Background: a robot's moving platform carries a sprung specimen table, which has to stand 34 mm above it. This part is the stand between them. Five a year.

Heights are from the platform's top face, on the common axis:
- Platform: a 40 H7 recess 4 mm deep, and six M6 screws from below on a 90 mm circle, reaching 10.5 mm past the face.
- Table's base disc: underside at 34 mm, with a 24 mm recess 4 mm deep. Three M5 threads on a 40 mm circle, each at an angle midway between two of the M6 screws, point downward, to be reached from below before the platform is fitted.
- Six washers of 15 mm with screw heads hang 5 mm below that disc, on a 90 mm circle.
- A sensor lead with a 10 mm plug has to pass down the middle.
- Load: 1,000 N down and 300 N sideways, 129 mm up.
- It moves with every bite, so weight counts.

The two bolt circles give the form: a wide foot and a narrow neck, turned from 6061-T6. The foot is 122 mm across and 13 mm thick, so the M6 screws have their full 10.5 mm of thread. The neck is 55 mm, which clears the hanging washers by 10 mm and saves weight.

Sideways force brings 300 x 95 = 28.5 N m to the top joint. The 1,000 N bite presses it shut with nearly as much, so three M5 screws suffice.

Their heads sit in 10 mm counterbores from below, with 15 mm of metal above. These leave 2.5 mm of wall in the neck and cut three notches in the lower spigot, whose remaining arcs still centre it.

The spigots are 39.96 and 23.96 mm across and 3 mm long, 1 mm short of their recesses, so the flat faces meet. A 12 mm bore passes the plug.

The model, in CadQuery:

```python
"""Pedestal."""

import math
import cadquery as cq

CLEAR = {3: 3.4, 4: 4.5, 5: 5.5, 6: 6.6, 8: 9, 10: 11, 12: 13.5}
COUNTERBORE = {4: 8, 5: 10, 6: 11, 8: 14, 10: 20, 12: 20}
LEAD_IN = 0.5  # chamfer at seats, spigots and shaft ends
RUN = 0.04  # play of running and slip fits, off the shaft
PILOT_D, PILOT_L, PEDESTAL_PCD = 40, 3, 90  # six M6 on 90, pilot 40 H7
LEAD_WAY = 12
DISC_D, PEDESTAL_T, NECK_D, NECK_L, NECK_PCD, NECK_GRIP = 122, 13, 55, 21, 40, 15
NECK_PILOT = 24


def sin(degrees):
    return math.sin(math.radians(degrees))


def cos(degrees):
    return math.cos(math.radians(degrees))


def polar(radius, angles):
    return [(radius * cos(a), radius * sin(a)) for a in angles]


def circle_of(diameter, count, start=0):
    return polar(diameter / 2, [start + 360 * k / count for k in range(count)])


C = LEAD_IN
PEDESTAL_H = PEDESTAL_T + NECK_L
PEDESTAL = [(LEAD_WAY, -PILOT_L, C), (PILOT_D - RUN, -PILOT_L, C), (PILOT_D - RUN, 0), (DISC_D, 0, C), (DISC_D, PEDESTAL_T, 1), (NECK_D, PEDESTAL_T),
            (NECK_D, PEDESTAL_H, C), (NECK_PILOT - RUN, PEDESTAL_H), (NECK_PILOT - RUN, PEDESTAL_H + PILOT_L, C), (LEAD_WAY, PEDESTAL_H + PILOT_L, C)]


def corners(profile):
    """A half section as (radius, z), with its chamfers cut."""
    plain, out = [cq.Vector(p[0] / 2, p[1]) for p in profile], []
    for k, (p, here) in enumerate(zip(profile, plain)):
        sides = (plain[k - 1], plain[(k + 1) % len(plain)])
        out += [here + (q - here).normalized() * p[2] for q in sides] if len(p) > 2 else [here]
    return [(p.x, p.y) for p in out]


NECK_SCREWS = circle_of(NECK_PCD, 3, 30)

pedestal = (
    cq.Workplane("XZ")
    .polyline(corners(PEDESTAL))
    .close()
    .revolve(360, (0, 0, 0), (0, 1, 0))
    .copyWorkplane(cq.Workplane("XY", origin=(0, 0, PEDESTAL_T)))
    .pushPoints(circle_of(PEDESTAL_PCD, 6))
    .hole(6)  # M6
    .copyWorkplane(cq.Workplane("XY", origin=(0, 0, PEDESTAL_H)))
    .pushPoints(NECK_SCREWS)
    .hole(CLEAR[5])
    .copyWorkplane(cq.Workplane("XY", origin=(0, 0, -PILOT_L)))
    .pushPoints(NECK_SCREWS)
    .circle(COUNTERBORE[5] / 2)
    .cutBlind(PILOT_L + PEDESTAL_H - NECK_GRIP)
)

result = pedestal
```
